- Gives a rotary lip seal a hard track on a cast aluminium robot turret.
- Turret hub: 154.88 mm diameter, 12 mm long, ending in a shoulder at its upper end.
- Seal: for a 160 mm shaft, 10 mm wide, standing still in the base, with its lip about 6.5 mm below the hub's shoulder. The turret is lowered into it from above.
- Motion: up to 360°/s, back and forth through 340°.
- Grinding dust and coolant reach the outer side of the lip; grease is inside.
- The only load is the seal's drag.
- One per robot, 600 robots a year.

At 360°/s the lip slides at 6.28 × 0.08 = 0.5 m/s, with grinding dust beside it. Cast aluminium would soon be grooved, so the track is 420 stainless, hardened to 50 HRC, which also stands the coolant.

The ring is turned from tube, hardened, then ground in the bore and on the track. The track is plunge ground, so it has no spiral marks to pump grease past the lip. It measures 159.96 mm outside and 155 mm inside, a wall of about 2.5 mm. Its 12 mm width covers the hub's full length.

The bore leaves 0.06 mm all round the hub for retaining compound, enough for a ring that only resists drag. A lead-in 0.5 mm deep and 1.5 mm long at the shoulder end helps it on and clears the hub's root. At the other end a chamfer on the track, 2 mm deep and 4 mm long, opens the lip as the turret comes down. The free lip of a seal for a 160 mm shaft measures about 158 to 158.5 mm. A chamfer only 0.5 mm deep would narrow the ring to 158.96 mm: the ring's edge would catch the lip, and could fold or cut it. With this one the ring enters the lip at 155.96 mm, at least 1 mm clear all round. The full track still runs 1.5 mm past the lip; on a ring 11 mm wide it would be only 0.5 mm.

CAD program (CadQuery, mm):

```python
"""J1 wear ring. z = 0 lies against the hub's shoulder, and z runs down from there, so the ring is drawn upside down."""

import cadquery as cq

LEAD_IN = 0.5  # chamfer on seats and spigots
FIT = 0.04  # comes off the track's diameter
BEARING = {"J2": (110, 140, 16), "J3": (60, 78, 10), "J5": (50, 65, 7)}  # 61822, 61812, 61810
SEAL = {"J1": (160, 180, 10), "J2": (120, 140, 7), "J3": (70, 86, 6), "J4": (64, 76, 5), "J5": (44, 52, 4), "J6": (44, 52, 4)}
SUPPORT_SEAL = {"J2": (120, 140, 7), "J3": (65, 78, 5), "J5": (50, 58, 4)}
WEAR_RING = {"J1": (155, SEAL["J1"][0], 12), "J2": (BEARING["J2"][0], SUPPORT_SEAL["J2"][0], 8)}  # hard tracks for the seals that stand round castings
LIP_LEAD = {"J1": 2, "J2": LEAD_IN}  # depth of the track's chamfer, which is twice as long; J1's opens the seal's lip, J2's is too small for that


def turned(section):
    """A half section (radius, place along the axis) revolved about an axis."""
    return cq.Workplane("XZ").polyline(section).close().revolve(360, (0, 0, 0), (0, 1, 0))


def wear_ring_section(joint, stock=0):
    """stock: what the lathe leaves on bore and track for the grinder."""
    bore, track, width = WEAR_RING[joint]
    r, hole, lead = (track - FIT) / 2, bore / 2 - stock, LIP_LEAD[joint]
    return [(bore / 2 + LEAD_IN, 0), (r + stock, 0), (r + stock, width - 2 * (lead + stock)), (r - lead, width), (hole, width), (hole, 3 * (LEAD_IN + stock))]


joint = "J1"
section = wear_ring_section(joint)

result = turned(section)
```
